The last piece of a collaborative arm carries the customer's tool and covers a small circuit board. Take the wrist's seam as z = 0.

- Tool side: ISO 9409-1-50-4-M6, face at z = 47.
- Arm side: a Ø74 collar with its face at z = 11, a spigot Ø57.96 up to z = 13, eight M3 threads on Ø66 starting at 22.5°, and a Ø3 dowel at 180° on the same circle, standing out 6 mm.
- Inside: a Ø52 board at z = 15, with plugs and looped leads above it; keep Ø56 free up to z = 32.
- Side fittings at z = 25: push buttons M12 × 0.75 at 0° and 270°, and a socket M10 × 0.75 at 90°. Their flanges, up to Ø14, seal on flats 35 mm from the axis.

It carries 3 kg and up to 28 N m about its axis. Hands touch it often, and splashes occur. 500 a year.

Nearly every surface is round about one axis, so the flange is turned from a sawn slug of 6061-T6, drilled, and anodised against hands and splashes.

The outside is Ø74, flush with the collar. A Ø58 bore fits the spigot and runs up to z = 33 for board and leads. That leaves an 8 mm wall for the M3 screws. At 2.5 kN each they grip 8 × 2.5 kN × 0.15 × 0.033 m = 99 N m, against 28.

The Ø63 register stands 7 mm above the rim. Its Ø31.5 recess is 10 mm deep and leaves a 4 mm roof over the board. The M6 threads are 9 mm deep and stay closed, so no splash gets in. Screw heads sit below the rim in Ø6 counterbores, which cut 1.5 mm into the register's edge at eight places.

Each side fitting gets a Ø14.5 spot face, 2 mm deep, and 6 mm of wall for its thread.

The model, in CadQuery:

```python
"""Tool flange."""

import math
import cadquery as cq

PITCH = {6: 1}
CLEAR = {3: 3.4}
DRILL_POINT = 140
SLIP = 0.04
LEAD = 0.5
TOOL_R, TOOL_RIM, TOOL_FACE, COLLAR_T = 37, 40, 47, 11
TOOL_SCREW_R, TOOL_SCREW_SEAT, BUTTON_Z, BUTTON_ANGLES, BUTTON_SEAT = 33, 35.5, 25, (0, 270), 35
TOOL_BORE = 58
TOOL_CEILING = 33
TOOL_SOCKET_ANGLE = 90
ISO_REGISTER, ISO_PCD, ISO_RECESS, ISO_RECESS_DEPTH = 63, 50, 31.5, 10  # ISO 9409-1-50-4-M6


def blind_hole(d, depth, drill, extra):
    """Cutter for a blind hole, mouth at the origin; the pilot drill runs deeper by extra."""
    deep = depth + extra
    point = drill / 2 / math.tan(math.radians(DRILL_POINT / 2))
    return (
        cq.Workplane("XZ")
        .polyline([(0, 0), (d / 2, 0), (d / 2, -depth), (drill / 2, -depth), (drill / 2, -deep), (0, -deep - point)])
        .close()
        .revolve(360, (0, 0, 0), (0, 1, 0))
    )


def tapped(d, depth):
    return blind_hole(d, depth, d - PITCH[d], 1.6 * PITCH[d])


def reamed(d, depth):
    return blind_hole(d, depth, d - 0.2, 0.7)


def radial_hole(d, seat, angle):
    """Cutter for a hole through the round wall, with a flat seat of the given diameter."""
    plane = cq.Workplane("YZ", origin=(BUTTON_SEAT, 0, BUTTON_Z))
    bore = plane.circle(d / 2).extrude(-(BUTTON_SEAT - TOOL_BORE / 2 + 1))
    spot = plane.circle(seat / 2).extrude(TOOL_R - BUTTON_SEAT + 1)
    return bore.union(spot).rotate((0, 0, 0), (0, 0, 1), angle)


def tool_flange():
    bore, register, recess = TOOL_BORE / 2, (ISO_REGISTER - SLIP / 2) / 2, ISO_RECESS / 2
    rim_break = 0.6
    flange = (
        cq.Workplane("XZ")
        .polyline([
            (0, TOOL_CEILING),
            (bore, TOOL_CEILING),
            (bore, COLLAR_T + LEAD),
            (bore + LEAD, COLLAR_T),
            (TOOL_R, COLLAR_T),
            (TOOL_R, TOOL_RIM - rim_break),
            (TOOL_R - rim_break, TOOL_RIM),
            (register, TOOL_RIM),
            (register, TOOL_FACE - LEAD),
            (register - LEAD, TOOL_FACE),
            (recess + LEAD, TOOL_FACE),
            (recess, TOOL_FACE - LEAD),
            (recess, TOOL_FACE - ISO_RECESS_DEPTH),
            (0, TOOL_FACE - ISO_RECESS_DEPTH),
        ])
        .close()
        .revolve(360, (0, 0, 0), (0, 1, 0))
    )
    face = cq.Workplane("XY", origin=(0, 0, TOOL_FACE))

    # ISO bolt circle: four threads and a dowel
    thread = tapped(6, 9).val()
    flange = flange.cut(face.polarArray(ISO_PCD / 2, 45, 360, 4).eachpoint(lambda loc: thread.moved(loc), True))
    flange = flange.cut(reamed(6, 7).translate((ISO_PCD / 2, 0, TOOL_FACE)))

    # collar screws, and a dowel from below
    flange = (
        flange.copyWorkplane(face)
        .polarArray(TOOL_SCREW_R, 22.5, 360, 8)
        .cboreHole(CLEAR[3], 6, TOOL_FACE - TOOL_SCREW_SEAT)
    )
    dowel = reamed(3, 6.5).rotate((0, 0, 0), (1, 0, 0), 180)
    flange = flange.cut(dowel.translate((-TOOL_SCREW_R, 0, COLLAR_T)))

    for angle in BUTTON_ANGLES:
        flange = flange.cut(radial_hole(12, 14.5, angle))
    return flange.cut(radial_hole(10, 14.5, TOOL_SOCKET_ANGLE))  # tool socket


result = tool_flange()
```
